When a disconnector's earthing blades are closed on a fault, 20 kA flow for 1 s through its frame plate to the cell's earth riser, and a short link has to bridge the step between them. Taking the M10 bolt at the riser as datum, the link's seat there is the front face of a 2 mm rail lip with the riser behind it; the second M10 bolt is 78 mm to the side at the same height, and its seat is the back of the frame plate, 35 mm further forward. The rail's crown juts forward 16 mm above the bolts' line, with a 2 mm bend at its root; 400 links a year are needed, for indoor use without upkeep.

The two seats face each other across a 35 mm step, so the link is a joggled bar: one end lies on the lip, the other behind the frame plate. With 5 mm copper the centre line steps by 30 mm, and it does so at 45 degrees between the bolts.

Flat bar of 25 x 5 mm gives 125 mm², or 20 000 / 125 = 160 A/mm² for the second. Beside an 11 mm hole only 70 mm² are left, so the joints need a short-circuit test. A width of 25 mm reaches 12.5 mm above the bolts' line and so stays 1.5 mm clear of the bend at the rail's crown; a 30 mm bar would ride up on it.

The bends have an inner radius of 6 mm and begin about 20 mm from the hole centres, so an M10 flange head, 11 mm in radius, bears on flat copper. The bar is bent, drilled 11 mm at both ends, and tinned against corrosion at the joints.

CAD program (FreeCAD, mm):

```python
"""Earth strap.

x runs up, y across the cell toward the second bolt, z forward. The bolt at the riser lies at x = 0, y = -343; the link's seat there is at z = 70.
"""

from math import atan2, tan
import FreeCAD as App
import Part
from FreeCAD import Vector

T = 2  # body sheet, and its inner bend radius
CLEAR = {4: 4.5, 5: 5.5, 6: 6.6, 8: 9, 10: 11, 12: 13}
REAR_POST_D = 68
HAT_D = 37
LINE_Y = REAR_POST_D + HAT_D
FRAME_T = 4
EARTH_BAR_W, EARTH_BAR_T, EARTH_BAR_R, EARTH_BAR_X = 25, 5, 6, -343
BRAIDS = {"line": (-265, FRAME_T)}  # y of the bolt at the frame plate; the second figure is not used here

EARTH_END, HALF_EARTH = EARTH_BAR_W / 2, EARTH_BAR_T / 2
STRAP_ENDS = (EARTH_BAR_X, REAR_POST_D + T + HALF_EARTH), (BRAIDS["line"][0], LINE_Y - HALF_EARTH)


def edges_at(shape, points):
    """The edges across the strap whose middles lie at the points."""
    return [e for e in shape.Edges if any(e.CenterOfMass.distanceToPoint(p) < 0.01 for p in points)]


# Centre line of the strap in (y, z)
(y1, z1), (y2, z2) = STRAP_ENDS
bend1, bend2 = y1 + 24, y2 - 24
shift = HALF_EARTH * tan(atan2(z2 - z1, bend2 - bend1) / 2)

lower = [
    Vector(0, y1 - EARTH_END, z1 - HALF_EARTH),
    Vector(0, bend1 + shift, z1 - HALF_EARTH),
    Vector(0, bend2 + shift, z2 - HALF_EARTH),
    Vector(0, y2 + EARTH_END, z2 - HALF_EARTH),
]
upper = [
    Vector(0, y1 - EARTH_END, z1 + HALF_EARTH),
    Vector(0, bend1 - shift, z1 + HALF_EARTH),
    Vector(0, bend2 - shift, z2 + HALF_EARTH),
    Vector(0, y2 + EARTH_END, z2 + HALF_EARTH),
]

section = Part.Face(Part.makePolygon(lower + upper[::-1] + lower[:1]))
section.translate(Vector(-EARTH_BAR_W / 2, 0, 0))
bar = section.extrude(Vector(EARTH_BAR_W, 0, 0))

# Inside and outside of the two bends
bar = bar.makeFillet(EARTH_BAR_R, edges_at(bar, [upper[1], lower[2]]))
bar = bar.makeFillet(EARTH_BAR_R + EARTH_BAR_T, edges_at(bar, [lower[1], upper[2]]))

for y, z in STRAP_ENDS:
    height = EARTH_BAR_T + 1
    bar = bar.cut(Part.makeCylinder(CLEAR[10] / 2, height, Vector(0, y, z - height / 2)))

result = bar
Part.show(result)
```
